Below the side door of a robot's steel cabinet, this piece closes the gap and carries the cabinet's outline on. x runs across, y backward, z up from the floor.
- It continues the 1.2 mm cabinet wall from (128.3, −205) round the door side to (71.8, 185), flush outside. The side face is at x = 199, with outer corners of R34 in front and R90 behind.
- The wall's lower edge is at z = 263.2. A plastic rim lies below it, at 262.5.
- The door's lower edge is at z = 288 and must swing free.
- Inside, the cabinet floor's flange lies against it from z = 273 upward.
- Files may be rested on it: 50 N down.
- Joints must not show once painted.
- 150 a year.

To vanish into the wall, the piece has to match it, so I take the same 1.2 mm DC01. Its ends then meet the wall edge to edge, and a butt weld can be ground flush before the cabinet is coated.

It is a laser-cut strip, rolled to R34 and R90 outside. Cutting it apart from the wall keeps both blanks simple, where one blank would need a large cut-out for the door.

The height comes from its neighbours. The lower edge runs level with the wall's, 0.7 mm above the rim. The upper edge stops at z = 286, which gives the door a 2 mm gap. The strip is therefore 22.8 mm high and overlaps the floor's flange by 13 mm. That is enough for a row of spot welds, which pass the 50 N into the floor. Ordinary electrodes would dent the outer face, and the dents would show through the paint. So a broad, flat copper electrode bears on the outside, and any mark left is sanded out before coating.

The model, in build123d:

```python
"""Sill."""

import math
from build123d import *

Z = Vector(0, 0, 1)


def tan(angle):
    return math.tan(math.radians(angle))


COVER_T = 2.5
BOTTOM_Z = 33
BOTTOM_T = 3
POST_L = 152
SPACER_L = 62
CLOSING_T = 6
DECK_T = 4
BED = BOTTOM_Z + BOTTOM_T
CLOSING_Z = BED + POST_L
CLOSING_TOP = CLOSING_Z + CLOSING_T
DECK_Z = CLOSING_TOP + SPACER_L
DECK_TOP = DECK_Z + DECK_T
RIM_TOP = DECK_TOP + COVER_T
SHEET, SHEET_R = 1.2, 1.5
CAB_W, CAB_FRONT, CAB_REAR = 398, -205, 185
CAB_FRONT_R, CAB_REAR_R = 34, 90
CAB_Z = RIM_TOP + 0.7
SEAM_X = 131
DOOR_Z = 288
DOOR_GAP = 2
HINGE_X = 80
HINGE_OFF = 7


def rounded_path(points, radii, left=0):
    """Lines and arcs along a polyline with rounded corners, set off to its left."""
    points = [Vector(p) for p in points]
    ways = [(b - a).normalized() for a, b in zip(points, points[1:])]
    here, edges = points[0] + Z.cross(ways[0]) * left, []
    for corner, a, b, r in zip(points[1:], ways, ways[1:], radii):
        hand = math.copysign(1, a.cross(b).Z)
        centre = corner - a * r * tan(a.get_angle(b) / 2) + Z.cross(a) * hand * r
        arc = [centre + Z.cross(w) * (left - hand * r) for w in (a, (a + b).normalized(), b)]
        edges += [Edge.make_line(here, arc[0]), Edge.make_three_point_arc(*arc)]
        here = arc[2]
    return [*edges, Edge.make_line(here, points[-1] + Z.cross(ways[-1]) * left)]


def between(a, b):
    return Face(Wire([*a, Edge.make_line(a[-1] @ 1, b[-1] @ 1), *b, Edge.make_line(b[0] @ 0, a[0] @ 0)]))


def strip(plane, points, radii, near, far):
    """The band between two offsets to the left of a rounded path."""
    return plane * between(rounded_path(points, radii, near), rounded_path(points, radii, far))


def fold(plane, points, span, t=SHEET, r=SHEET_R):
    """Folded sheet: t thick to the left of the points, inside radius r, between two levels over the plane."""
    p = [Vector(q) for q in points]
    inner = r if isinstance(r, list) else [r] * (len(p) - 2)
    radii = [k + t * ((b - a).cross(c - b).Z > 0) for a, b, c, k in zip(p, p[1:], p[2:], inner)]
    extrude(strip(plane.offset(span[0]), points, radii, 0, t), span[1] - span[0], dir=plane.z_dir)


HALF = CAB_W / 2
FRONT_BEND, REAR_BEND = CAB_FRONT_R - SHEET, CAB_REAR_R - SHEET
BEND = SHEET + SHEET_R
WALL_ENDS = (SEAM_X - BEND, HINGE_X - HINGE_OFF - SHEET)


def door_side(front, rear, span):
    fold(Plane.XY, [(front, CAB_FRONT), (HALF, CAB_FRONT), (HALF, CAB_REAR), (rear, CAB_REAR)], span, r=[FRONT_BEND, REAR_BEND])


with BuildPart() as sill:
    door_side(*WALL_ENDS, (CAB_Z, DOOR_Z - DOOR_GAP))

result = sill.part
```
